Needed: 600,000 a year of one intermediate gear that serves three successive stages in each of a toy's two gearboxes. It spins freely on a 3 mm steel shaft; a 12-tooth pinion (module 0.5, 20 degrees, shift +0.3) drives it from an axis 12.5 mm away, and it drives a 38-tooth wheel (shift −0.3) at the same distance, up to 2.7 mm thick, starting 2.5 to 2.8 mm further along than its own driven teeth. The pattern repeats every 5.6 mm along each shaft, where gears bear end to end on one another; the last stage passes 17 N at the teeth for half a second when the toy is held, and everything is greased once for life.

The neighbours ask for 38 driven teeth and 12 driving ones, so each stage gives 3.17 : 1 and one mould serves all six places.

Acetal runs on steel with a single greasing. The wheel is 2 mm thick and the small gear stands 3.2 mm beyond it, enough to cover a 2.7 mm mate. There 17 N gives 17 / (2.7 × 0.5 × 0.3) = 42 MPa, acceptable for a short stall.

A 4.8 mm hub stands 0.3 mm proud as thrust face, so gears rub near the shaft and not on their teeth. Overall length is 5.5 mm, which leaves 0.1 mm in each 5.6 mm step. The mould's gate sits in a dimple 0.5 mm deep, where its stub can't use up that play. The bore is 3.1 mm.

CAD program (CadQuery, mm):

```python
"""Cluster gear."""

import math
import cadquery as cq


def polar(r, angle):
    return r * math.cos(math.radians(angle)), r * math.sin(math.radians(angle))


MODULE, PINION_TEETH, WHEEL_TEETH, SHIFT, BACKLASH = 0.5, 12, 38, 0.3, 0.1
GEAR_T = 2
GEAR_STEP = 2.8
GEAR_HUB = 4.8
SHAFT_D = 3
RUN = 0.1
CLUSTER_GATE_X = 2
GATE_DIMPLE_D = 2.4
GATE_SUNK = 0.5


def teeth(count, shift, module=MODULE, backlash=BACKLASH):
    """An involute gear's outline, 20 degrees, with a tooth on +X."""
    pitch, press = module * count / 2, math.radians(20)
    base, root, tip = pitch * math.cos(press), pitch - module * (1.25 - shift), pitch + module * (1 + shift)

    def involute(r):
        a = math.acos(min(base / r, 1))
        return math.tan(a) - a

    def half(r):
        thickness = module * (math.pi / 2 + 2 * shift * math.tan(press)) - backlash / 2
        return math.degrees(thickness / (2 * pitch) + involute(pitch) - involute(r))

    radii = (root, (max(base, root) + tip) / 2, tip)
    outline = cq.Workplane("XY")
    for k in range(count):
        at = 360 * k / count
        rise = [polar(r, at - half(r)) for r in radii]
        fall = [polar(r, at + half(r)) for r in reversed(radii)]
        outline = outline.lineTo(*rise[0]) if k else outline.moveTo(*rise[0])
        outline = outline.threePointArc(*rise[1:]).lineTo(*fall[0]).threePointArc(*fall[1:])
    return outline.close()


def gate_dimple(x, face):
    return (
        cq.Workplane("XY", origin=(x, 0, face - GATE_SUNK))
        .circle(GATE_DIMPLE_D / 2)
        .extrude(2 * GATE_SUNK, taper=-10)
    )


length = 2 * GEAR_STEP - 0.4
hub = cq.Workplane("XY").circle(GEAR_HUB / 2).extrude(0.3, both=True)  # thrust face

result = (
    teeth(WHEEL_TEETH, -SHIFT).extrude(-GEAR_T)
    .union(teeth(PINION_TEETH, SHIFT).extrude(-length))
    .union(hub)
    .faces(">Z").workplane(origin=(0, 0, 0))
    .hole(SHAFT_D + RUN)
    .cut(gate_dimple(CLUSTER_GATE_X, 0.3))
)
```
